On each side of a quadcopter, a strut under the arms keeps the front and rear arm from swinging toward or away from each other.

- Datum: the aircraft's centre, x sideways, y lengthwise, mm.
- The arms are 16 wide and 10 thick and leave the centre at 42.1° to x. Their M3 holes are at (155.6, ±138.0) and (164.5, ±146.1); screws enter from above.
- The ground is 4.65 below the arms' underside, and nothing may touch it.
- When the motors surge, their reaction puts about 20 N along the strut, as a push or a pull.
- It sits in the rotors' downwash, so it should be narrow.
- 4,000 a year, cheap, without tooling.

A straight strip with a foot at each end does this, routed from 2.5 mm phenolic laminate. The strip is 8.5 mm wide, so it blocks little of the downwash.

The push decides the section. With its ends held flat against the arms, a free length of 275 mm buckles at 4π² x 7,000 x 11.1 / 275² = 41 N, twice the load.

Height decides the thickness. The screws come from above, so their threads must be below: press nuts in 4.2 mm holes, with flanges 1.5 mm high. Strip and flange take 4.0 of the 4.65 mm and leave 0.65 mm over the ground. A 3 mm sheet would leave 0.15 mm.

Each foot is 24 x 13 mm and turned to lie along its arm. Its two screws, 12 mm apart, hold it flat against the arm, which the buckling figure relies on. The outline is the same at both ends, so one piece fits either side.

The part in OpenSCAD (millimetres):

```openscad
// Brace, drawn for the +x side. Its origin is 165 mm sideways of the aircraft's centre, on the underside; the top face lies against the arms.

$fn = 96;
eps = 0.01;

MOTOR_X = 240;
MOTOR_Y = 217;
ARM_ANGLE = atan2(MOTOR_Y, MOTOR_X);
PRESS_NUT_HOLE = 4.2;
BRACE_X = 165;
BRACE_W = 8.5;
BRACE_T = 2.5;
BRACE_BOLTS = [[208, -2], [220, -2]];
BRACE_FOOT = [202, 226, -8.5, 4.5];


function unit(v) = v / norm(v);

// The arc that rounds a corner between two directions.
function corner_arc(point, come, go, radius) =
    let (
        turn = atan2(cross(come, go), come * go),
        reach = radius * tan(abs(turn) / 2),
        spoke = sign(turn) * radius * [come.y, -come.x],
        centre = point - come * reach - spoke,
        steps = max(1, ceil($fn * abs(turn) / 360))
    )
    [for (i = [0:steps]) centre + turned(spoke.x, spoke.y, turn * i / steps)];

// A polygon of [x, y, corner radius].
module rounded(corners) {
    points = [for (c = corners) [c.x, c.y]];
    count = len(points);
    polygon([
        for (k = [0:count - 1])
            let (
                come = unit(points[k] - points[(k + count - 1) % count]),
                go = unit(points[(k + 1) % count] - points[k])
            )
            each corner_arc(points[k], come, go, corners[k][2])
    ]);
}

function front_and_rear(points) = concat(
    points,
    [for (k = [len(points) - 1:-1:0])
        [for (i = [0:len(points[k]) - 1]) i == 1 ? -points[k][i] : points[k][i]]]
);

function turned(x, y, angle) =
    [x * cos(angle) - y * sin(angle), x * sin(angle) + y * cos(angle)];

// A place on the rear left arm, in the frame's x and y.
function on_arm(along, across) = turned(along, across, ARM_ANGLE);


BRACE_BOLT_PLACES = front_and_rear([for (bolt = BRACE_BOLTS) on_arm(bolt.x, bolt.y)]);

near = BRACE_FOOT[0];
far = BRACE_FOOT[1];
outer = BRACE_FOOT[2];
inner = BRACE_FOOT[3];
slope = tan(ARM_ANGLE);
heel = on_arm(far, outer);
edge = [for (x = [BRACE_X + BRACE_W / 2, BRACE_X - BRACE_W / 2])
    [x, heel.y + (x - heel.x) * slope]];
end = [
    concat(edge[0], 2),
    concat(heel, 1.5),
    concat(on_arm(far, inner), 4),
    concat(on_arm(near, inner), 4),
    concat(on_arm(near, outer), 1.5),
    concat(edge[1], 2)
];

module brace() {
    translate([-BRACE_X, 0, 0])
        difference() {
            linear_extrude(BRACE_T)
                rounded(front_and_rear(end));
            for (place = BRACE_BOLT_PLACES)
                translate([place.x, place.y, -eps])
                    cylinder(d = PRESS_NUT_HOLE, h = BRACE_T + 2 * eps);
        }
}

brace();
```
